- Turns the tilt shaft of an underwater camera, and must hold it when the motor is off.
- Drives a bought bronze wheel: module 1, 50 teeth, right hand, throated for a single-start worm of 16 mm pitch diameter. Centre distance 33 mm.
- Datum: the point on the worm's axis nearest the wheel's centre. A 6800 bearing (10 x 19 x 5) starts 20 mm toward the motor; a 688 bearing (8 x 16 x 5) starts 20 mm the other way.
- The motor's shaft ends in a tang 2.9 mm thick and 6 mm wide, its tip 29.5 mm from the datum.
- The worm goes in through the 19 mm bearing bore, screwed past the wheel.
- Wheel torque 8 Nm, peak 11 Nm; worm speed 125 rpm.
- Runs in oil. One a year.

At 11 Nm the wheel, 25 mm in pitch radius, pushes along the worm with 440 N. Shoulders against both bearings take that push, one for each direction.

The worm is turned from 42CrMo4, and the thread is cut with a form tool. Because it runs in oil, plain steel will not rust.

One start on 16 mm gives a lead angle of 3.6°. The wheel cannot drive it back while friction stays above 0.063, so no brake is needed. The thread's tip is 18 mm across and passes the 19 mm bore.

Both ends of the 24 mm thread are chamfered at 45° down to 12.6 mm, below the 13.5 mm root. The thread then runs out without a feather edge and keeps 18.6 mm at full height.

A slot 3 mm wide and 7 mm deep takes the tang endwise. The motor therefore turns the worm without pushing on it.

The model, in CadQuery:

```python
"""Worm."""

from math import pi, radians, tan
import cadquery as cq

MODULE = 1
WORM_PD = 16
WORM_L = 24
WORM_BEARING_X = 20
JOURNAL_D = 10.01
WORM_NOSE = 7.98

WORM_TAIL, WORM_COLLAR, WORM_ROOT, WORM_GAP = 36, 12.6, WORM_PD - 2.5 * MODULE, pi * MODULE / 2 - 2.5 * MODULE * tan(radians(20))


def section(*corners):
    """The half section of a turned piece, from corners (diameter, z)."""
    return cq.Workplane("XZ").polyline([(d / 2, z) for d, z in corners]).close()


def worm_blank():
    """Both ends of the thread are chamfered at 45 degrees to below its root, so that it runs out without a feather edge."""
    tip, seat, half = WORM_PD + 2 * MODULE, WORM_BEARING_X, WORM_L / 2
    crest = half - (tip - WORM_COLLAR) / 2
    return section(
        (0, -seat - 5),
        (WORM_NOSE - 2 * 0.4, -seat - 5),
        (WORM_NOSE, -seat - 5 + 0.4),
        (WORM_NOSE, -seat),
        (10.4, -seat),
        (10.4, -half),
        (WORM_COLLAR, -half),
        (tip, -crest),
        (tip, crest),
        (WORM_COLLAR, half),
        (WORM_COLLAR, seat),
        (JOURNAL_D, seat),
        (JOURNAL_D, WORM_TAIL - 0.4),
        (JOURNAL_D - 2 * 0.4, WORM_TAIL),
        (0, WORM_TAIL),
    ).revolve(360, (0, 0, 0), (0, 1, 0))


lead, tip = pi * MODULE, WORM_PD + 2 * MODULE
flare = (tip + 1 - WORM_ROOT) / 2 * tan(radians(20))
gap = section(
    (WORM_ROOT, -WORM_GAP / 2),
    (tip + 1, -WORM_GAP / 2 - flare),
    (tip + 1, WORM_GAP / 2 + flare),
    (WORM_ROOT, WORM_GAP / 2),
)
turn = gap.sweep(cq.Wire.makeHelix(lead, lead, WORM_PD / 2), isFrenet=True)

worm = worm_blank()
for k in range(-5, 5):
    worm = worm.cut(turn.translate((0, 0, k * lead)))
worm = worm.cut(
    cq.Workplane("XY", origin=(0, 0, WORM_TAIL - 7)).box(12, 3, 7, centered=(True, True, False))
)

result = worm
```
